Two of these, one turned half round, make the four walls of a cover over a power unit on a robot's equipment tray. The cover is 150 x 145 mm and 247 mm high with its 2 mm lid; the unit inside is 136 mm wide over its ears. From the cover's corner on the floor, the tray has M4 threads at x = -13, y = 23 and 122. The lid has M4 screws at x = 14, y = 45 and 100, and comes off often. Cables leave through the middle of the 145 mm side. A rubber edge trim guards them there: it needs a notch of 70 x 70 mm, leaves them 65 x 67.5 mm and covers 2.5 mm of the sheet round the notch. The cover must lift off without unplugging them. Another box stands 4 mm beyond the far end, and the tray's wall is 45 mm from the side. Dry, dusty air; six pieces a year.

Since two equal pieces must close the box, each is one side and one end, bent as an L and welded to its partner at two corners. One flat pattern then serves the whole cover. I use 2 mm DC01, laser cut and bent, which leaves 5 mm beside the unit's ears.

The cable window is a 70 mm notch open at the floor, so the cover lifts straight off over wired cables. It splits the foot into two tabs, each 21.5 mm long, bent outward on the 145 mm side; the 4 mm gap at the end has no room for a foot.

At the top a 22 mm flange bends inward under the lid. It stops 32 mm short of each corner, with reliefs beside the bend, so it clears the end walls. Two 5.4 mm holes take press-in M4 nuts, as 2 mm sheet gives too little thread for a lid that is opened often.

The model, in OpenSCAD:

```openscad
// Fuse box wall. Half a box: one side with its foot and the lid's flange, and one end. The origin is the box's corner on the floor.

$fn = 96;
eps = 0.01;

clear_4 = 4.5;
clinch_hole = 5.4;  // self-clinching nut M4
grommet_flange = 2.5;  // so much sheet the rubber trim covers round the cable window
t = 2;
box_foot = 22;

// under each lid
lip_wide = 22;
lip_inset = 32;
lip_screw = [14, 45];

box_w = 150;
box_l = 145;
box_h = 247;
foot_y = 23;
foot_inset = 12;
box_port = [70, 70, 6];  // width, height, corner radius

top = box_h - t;
foot = box_foot + t;

// Where the foot's two tabs begin and end, either side of the cable window.
gap = box_port[0] / 2 + grommet_flange + 1.5;
foot_tabs = [[foot_inset, box_l / 2 - gap], [box_l / 2 + gap, box_l - foot_inset]];

box_feet = [for (y = [foot_y, box_l - foot_y]) [-box_foot / 2 - 2, y]];
lid_screws = [for (y = [lip_screw[1], box_l - lip_screw[1]]) [lip_screw[0], y]];

function bend_arc(r, angles) = [for (a = angles) [2 * t - r * cos(a), 2 * t - r * sin(a)]];

// Section of a bent sheet: legs along x and y, the outer corner at the origin.
module bent_sheet(x, y) {
    steps = 24;
    polygon(concat(
        [[0, y]],
        bend_arc(2 * t, [for (i = [0 : steps]) 90 * i / steps]),
        [[x, 0], [x, t]],
        bend_arc(t, [for (i = [steps : -1 : 0]) 90 * i / steps]),
        [[t, y]]
    ));
}

// Holes that go down through the sheet from each place.
module holes(places, d, z) {
    for (p = places)
        translate([p[0], p[1], z - t - eps])
            cylinder(d = d, h = t + 2 * eps);
}

module box_opening() {
    r = box_port[2];
    translate([-eps, 0, 0])
        rotate([90, 0, 90])
            linear_extrude(t + 2 * eps)
                translate([(box_l - box_port[0]) / 2 + r, -box_port[1] + r])
                    offset(r = r)
                        square([box_port[0] - 2 * r, 2 * box_port[1] - 2 * r]);
}

difference() {
    union() {
        difference() {
            translate([0, 0, 2 * t])
                linear_extrude(top - 2 * t)
                    bent_sheet(box_w, box_l - t);

            // bend reliefs
            translate([-eps, lip_inset - t, top - 2 * t])
                cube([t + 2 * eps, box_l - 2 * lip_inset + 2 * t, 2 * t + eps]);
        }

        for (tab = foot_tabs)
            translate([t, tab[0], 0])
                rotate([90, 0, 180])
                    linear_extrude(tab[1] - tab[0])
                        bent_sheet(foot, 2 * t + 1);

        translate([0, lip_inset, top])
            rotate([-90, 0, 0])
                linear_extrude(box_l - 2 * lip_inset)
                    bent_sheet(lip_wide, 2 * t + 1);
    }

    holes(box_feet, clear_4, t);
    holes(lid_screws, clinch_hole, top);
    box_opening();
}
```
